- Base of a tugger robot's turret. It carries arms, circuit board, mast and cover.
- Datum: turret axis; arms toward −y.
- Hub below: spigot 89.7 mm, 5 mm dowel at (0, 56), M8 screws on a 112 mm circle every 30° from 45°, without 195° and 15°.
- A friction ring, 132 to 166 mm across, is bonded underneath.
- Stop peg below, M8, at (155, 0).
- Arm yokes, M6 from above: (±24.7, −167), (±119.4, −308.9), (±153.8, −333).
- Mast, M5: (±93, ±16). Cover, M5: (±70.9, −367.5), (0, 252.3). Board, M3: (±90 and 0, 115 and 205).
- Cover's rim: (±56, −397), (±238, −340), (±276, −275), then half a sixteen-sided polygon, 276 mm to its flats.
- Pull 500 N, 25 mm above the plate.
- The friction ring bears on a gear, 244 mm across, that lies 1.5 mm underneath. Its pinion turns 2.5 mm underneath.
- A gear guard, 370 mm across, keeps fingers out of both and ends 4 mm underneath. 100 a year.

Everything bolts to one flat plate, so it is laser cut from 7.94 mm 6061 and needs no tool. Aluminium keeps the swinging mass at a third of steel's.

The thickness serves the threads. All M3, M5 and M6 holes are tapped right through, and an M6 screw gets 1.3 diameters of thread. No nuts hang below, where the gear leaves only 1.5 mm and the pinion 2.5 mm.

The outline follows the cover's rim, 2 mm inside it, with 7 mm corners, so the plate does not stand out past the cover. A 90 mm bore fits over the hub's spigot and leaves the middle open for cables.

Three windows save about 0.4 kg. The front one, 120 × 76 mm, starts 84 mm from the axis; the rear pair, 62 × 76 mm each, start at 88 mm. The friction ring ends at 83 mm, so it keeps a full, flat seat.

The model, in CadQuery:

```python
"""Turret plate."""

import math
import cadquery as cq

T8 = 7.94
CLEAR = {2: 2.4, 3: 3.4, 4: 4.5, 5: 5.5, 6: 6.6, 8: 9}  # ISO 273 clearance holes
SIDES = (-1, 1)
EDGE_R = 7
BAND_DRAFT = 3  # the upright bands lean in so that they leave the tool
HOOD_R, HOOD_FACETS = 276, 16  # the turret's back is half of a regular polygon
HOOD_NOSE = [(56, -397), (238, -340), (HOOD_R, -275)]
HOOD_Z = 395
HOOD_SCREW_X, HOOD_SCREW_Z = 78, 409
SLEW_D = 90
SLEW_IN = 112
SLEW_SCREWS = 12
DOWEL_D = 5
STOP_R = 155
BRIDGE_SCREW = (93, 16)
SHOULDER = (198, -364)
YOKE_ANGLE = 35
LEVER = 62
ACTUATOR_L = 255
BLOCK_SCREWS = (54, 96)
TURRET_BOARD_AT, TURRET_BOARD = (0, 160), (190, 100)


def polar(r, angle, about=(0, 0)):
    return about[0] + r * math.cos(math.radians(angle)), about[1] + r * math.sin(math.radians(angle))


def circle_of(d, count, start=0):
    return [polar(d / 2, start + 360 * k / count) for k in range(count)]


def pair(x, y):
    return [(-x, y), (x, y)]


def four(x, y, about=(0, 0)):
    return [(about[0] + i * x, about[1] + j * y) for j in SIDES for i in SIDES]


def mirrored(half):
    """A whole outline from its +x half."""
    return [*half, *[(-x, y) for x, y in reversed(half)]]


def band_inset(height):
    return height * math.tan(math.radians(BAND_DRAFT))


def facet_point(a, b, x, z, rim_z, inward):
    """The plan point inward of a cover's band between plan corners a and b, square to the band from x, z."""
    along = (cq.Vector(*b) - cq.Vector(*a)).normalized()
    out = cq.Vector(along.y, -along.x)
    point = cq.Vector(*a) + along * ((x - a[0]) / along.x) - out * (band_inset(z - rim_z) + inward)
    return point.x, point.y


HOOD_RIM = mirrored(HOOD_NOSE + circle_of(2 * HOOD_R / math.cos(math.pi / HOOD_FACETS), HOOD_FACETS, 180 / HOOD_FACETS)[:HOOD_FACETS // 4])
HOOD_BRACKET_SCREW = 23
HOOD_BRACKET_SCREWS = [
    facet_point(a, b, x, HOOD_SCREW_Z, HOOD_Z, HOOD_BRACKET_SCREW)
    for (a, b), x in (
        (HOOD_RIM[-2:], -HOOD_SCREW_X),
        (HOOD_RIM[:2], HOOD_SCREW_X),
        (HOOD_RIM[6:8], 0),  # the third, at the back
    )
]
HUB_DOWEL = (0, SLEW_IN / 2)
TURRET_SCREWS = [p for k, p in enumerate(circle_of(SLEW_IN, SLEW_SCREWS, 15)) if k % (SLEW_SCREWS // 2)]
EYE = polar(LEVER, YOKE_ANGLE + 90)
HEEL = polar(ACTUATOR_L, YOKE_ANGLE, EYE)


def on_turret(point, side):
    """Where a point drawn about the -x shoulder lies on either side."""
    return side * (SHOULDER[0] - point[0]), SHOULDER[1] + point[1]


HEELS = [on_turret(HEEL, s) for s in SIDES]
YOKE_SCREWS = [on_turret(polar(r, YOKE_ANGLE), s) for s in SIDES for r in BLOCK_SCREWS]


def board_screws(size, at=(0, 0)):
    """Four corners, and the middles of the long edges."""
    x, y = size[0] / 2 - 5, size[1] / 2 - 5
    return four(x, y, at) + [(at[0] + s * x * (x < y), at[1] + s * y * (y < x)) for s in SIDES]


# windows inside the gear guard
windows = (
    cq.Workplane("XY")
    .pushPoints([(0, -122)]).rect(120, 76)
    .pushPoints(pair(42, 126)).rect(62, 76)
    .extrude(T8)
    .edges("|Z").fillet(20)
)

plate = (
    cq.Workplane("XY")
    .polyline(HOOD_RIM).close()
    .offset2D(-2)
    .extrude(T8)
    .edges("|Z").fillet(EDGE_R)
    .cut(windows)
)

# through holes
for d, points in (
    (SLEW_D, [(0, 0)]),
    (CLEAR[8], TURRET_SCREWS + [(STOP_R, 0)]),
    (DOWEL_D + 0.3, [HUB_DOWEL]),
    (6, HEELS + YOKE_SCREWS),
    (5, four(*BRIDGE_SCREW) + HOOD_BRACKET_SCREWS),
    (3, board_screws(TURRET_BOARD, TURRET_BOARD_AT)),
):
    plate = plate.cut(cq.Workplane("XY").pushPoints(points).circle(d / 2).extrude(T8))

result = plate
```
